An indexer's plate has 24 notches, and a sprung plunger drops into them. This part covers the notches that a job doesn't need, so that the operator can't stop at a wrong one.

Measured from the plate's axis and its rear face:
- Plate: 290 mm across. Notches have 20 degrees between their flanks and are 12 mm wide at radius 137.5 mm, where the plunger's flat tip comes to rest.
- The tip is drawn back to radius 147.5 mm. Over its full 12 mm width it reaches 3.4 mm behind the plate.
- Three M6 threads on 228 mm, the first 30 degrees from a notch.
- Twelve screw heads, 16 mm across, on 184 mm.
- A fixed cover 11 mm behind the plate; M6 heads are 6 mm high.
- The plunger presses with about 165 N.
- The plate alone must set the angle.
- Patterns for 2, 3, 4, 6, 8 and 12 divisions, 150 of each a year.

Six patterns that differ only in their openings suit laser cutting: a new pattern is a new outline and needs no tool. Mild steel will do, since the part only carries the plunger's tip at 165 N and never locates it.

At 3 mm thick the mask lies wholly under the tip's 3.4 mm, and the M6 heads still clear the cover by 2 mm. Its diameter is 291 mm, so the tip slides 0.5 mm above the plate's rim instead of on it. Drawn back, the tip clears the mask by 2 mm.

Each opening is 1 mm wider on both flanks than the notch behind it. A mask that sits slightly off its screws therefore can't touch the plunger. The 208 mm bore passes round the screw heads with 4 mm to spare, and three 6.6 mm holes take the M6 screws.

The model, in CadQuery:

```python
"""Mask."""

from math import radians, tan
import cadquery as cq

PLATE_D = 290
DIVISIONS = 6
WEDGE = 20
TIP_W, TIP_R, ROOT_R = 12, 137.5, 136
MASK_D, MASK_BORE, MASK_T, MASK_CIRCLE, MASK_START = 291, 208, 3, 228, 30


def notch(ease=0):
    """The outline of the plunger's wedge, from the root of a notch outward."""
    side = [(r, TIP_W / 2 + ease + (r - TIP_R) * tan(radians(WEDGE / 2))) for r in (ROOT_R, PLATE_D / 2 + 2)]
    return [(r, -w) for r, w in side] + side[::-1]


divisions = DIVISIONS

part = (
    cq.Workplane("XY")
    .circle(MASK_D / 2)
    .circle(MASK_BORE / 2)
    .polarArray(MASK_CIRCLE / 2, MASK_START, 360, 3)
    .circle(6.6 / 2)
    .extrude(MASK_T)
)

wedge = cq.Workplane("XY").polyline(notch(ease=1)).close().extrude(MASK_T)
for i in range(divisions):
    part = part.cut(wedge.rotate((0, 0, 0), (0, 0, 1), i * 360 / divisions))

result = part
```
